Carry 22 kg of control gear in an electrical bay; 20 a year. Datum: the bay's middle, x right, z up, in mm.

Support: six bosses with M8 threads at x ±495, z −375, 0 and 440.

M5 screws, all from the front:
- Drives and inverter: x −50, 60, 258, 326; z 232, 408
- Computer: x −240; z 207, 433
- Filter: x 380; z −303, −177
- Ducts: x ±390; z −370, −110, 150
- Rails: x −440, −100, 240; z −240, 20
- Earth: x −470, z −435

M3 pillars for a circuit board: x 305, 415; z −15, 55.

Side walls stand at x ±576, the floor at z −480, and cables enter above z 470. The gear is replaced from the front, with no access behind. Two people lift the loaded assembly in.

Everything is screwed from the front, so the plate itself must hold the threads. At 6 mm it gives an M5 screw 7.5 turns. Aluminium 5052 keeps it at 15 kg; stainless of that thickness would weigh 44 kg, or 66 kg with its gear, too much for two people to lift in.

The outline is 1,020 x 910 mm with 5 mm corners, which leaves room for cables at the sides and above. The blank is laser-cut, then 25 M5 and four M3 holes are tapped in a jig.

The six mounting holes are 10 mm for M8 screws. That millimetre of play all round lets the plate settle on bosses that have moved in welding. The surface stays flat, without folds, so any unit can sit anywhere on it.

The model, in build123d:

```python
"""Backplate, drawn lying: from the bay's middle x runs right and y up (the brief's z), and the front face is z = 0.

The heights below count from the ground, which is 1430 under the bay's middle and 950 under the bay's own floor.
"""

from build123d import *

CLEAR = {3: 3.4, 4: 4.5, 5: 5.5, 6: 6.6, 8: 9, 16: 17.5}  # ISO 273, medium
CAB_X = -1160
BAY_Y = 240
PLATE_W, PLATE_Z, PLATE_T, PLATE_BOSS = 1020, (975, 1885), 6, (30, 15)
PLATE_Y = BAY_Y - PLATE_BOSS[1] - PLATE_T
DRIVE_X, INVERTER_X, COMPUTER_X, TOP_ROW_Z = (60, 258, 326), -50, -240, 1750  # the bay's doors carry fans, and the drives' plugs stand between these
DUCT_Z = (1580, 1320, 1060)
DUCT_L = 900
DIN_Z, DIN_X, DIN_L = (1450, 1190), -100, 720  # EN 60715, 35 x 7.5
BOARD_AT = (360, 1450)
BOARD_SIZE = (120, 80)
BOARD_IN = 5
FILTER_AT = (380, 1190)
EARTH_AT = (-470, 995)
DRIVE_SIZE, INVERTER_SIZE, COMPUTER_SIZE, FILTER_SIZE = (56, 160, 140), (72, 160, 130), (280, 210, 100), (60, 110, 50)
X, Y, Z = Vector(1, 0, 0), Vector(0, 1, 0), Vector(0, 0, 1)
SIDES = (-1, 1)


def at(point, z=Z, x=None):
    """A place at a point, with its own z and x axes."""
    return Location(Plane(origin=point, z_dir=z, x_dir=x or (Y if abs(z.X) > 0.9 else X)))


def local(place, others):
    return [place.inverse() * other for other in others]


def each(places, *offsets):
    return [place * offset for place in places for offset in offsets]


def corners(x, y, z=0):
    return [Pos(i * x, j * y, z) for i in SIDES for j in SIDES]


def on_door(x, z, y=0):
    return at((CAB_X + x, y, z), -Y)


def on_plate(x, z, out=0):
    return on_door(x, z, PLATE_Y - out)


def lug_screws(places, size):
    return each(places, *[Pos(0, s * (size[1] / 2 + 8), 3) for s in SIDES])


BACKPLATE = on_plate(0, sum(PLATE_Z) / 2)
PLATE_SCREWS = [on_plate(s * (PLATE_W / 2 - 15), z) for s in SIDES for z in (PLATE_Z[0] + 80, sum(PLATE_Z) / 2, PLATE_Z[1] - 15)]
DRIVES = [on_plate(x, TOP_ROW_Z) for x in DRIVE_X]
INVERTER, COMPUTER, LINE_FILTER = on_plate(INVERTER_X, TOP_ROW_Z), on_plate(COMPUTER_X, TOP_ROW_Z), on_plate(*FILTER_AT)
UNIT_SCREWS = lug_screws(DRIVES, DRIVE_SIZE) + lug_screws([INVERTER], INVERTER_SIZE) + lug_screws([COMPUTER], COMPUTER_SIZE) + lug_screws([LINE_FILTER], FILTER_SIZE)
DUCTS, DIN_RAILS = [on_plate(0, z) for z in DUCT_Z], [on_plate(DIN_X, z) for z in DIN_Z]
DUCT_SCREWS = each(DUCTS, *[Pos(s * (DUCT_L / 2 - 60), 0, 2) for s in SIDES])
DIN_SCREWS = each(DIN_RAILS, *[Pos(k * (DIN_L / 2 - 20), 0, 1) for k in (-1, 0, 1)])
BOARD_HOLES = corners(BOARD_SIZE[0] / 2 - BOARD_IN, BOARD_SIZE[1] / 2 - BOARD_IN)
STANDOFFS = each([on_plate(*BOARD_AT)], *BOARD_HOLES)
EARTH_SCREW = on_plate(*EARTH_AT, 1.6)
CUT = Mode.SUBTRACT


def disc(diameter, z0, z1, places=(Pos(),), mode=Mode.ADD):
    with Locations(*[place * Pos(0, 0, (z0 + z1) / 2) for place in places]):
        Cylinder(diameter / 2, abs(z1 - z0), mode=mode)


def holes(place, screws, diameter, depth=14):
    """The holes under these screws, in the piece that stands at place."""
    disc(diameter, 0, -depth, local(place, screws), CUT)


def rounded(width, height, radius):
    with BuildSketch() as outline:
        RectangleRounded(width, height, radius)
    return outline.sketch


with BuildPart() as plate:
    extrude(rounded(PLATE_W, PLATE_Z[1] - PLATE_Z[0], 5), -PLATE_T)
    holes(BACKPLATE, PLATE_SCREWS, CLEAR[8] + 1)
    holes(BACKPLATE, UNIT_SCREWS + DUCT_SCREWS + DIN_SCREWS + [EARTH_SCREW], 5)
    holes(BACKPLATE, STANDOFFS, 3)

result = plate.part
```
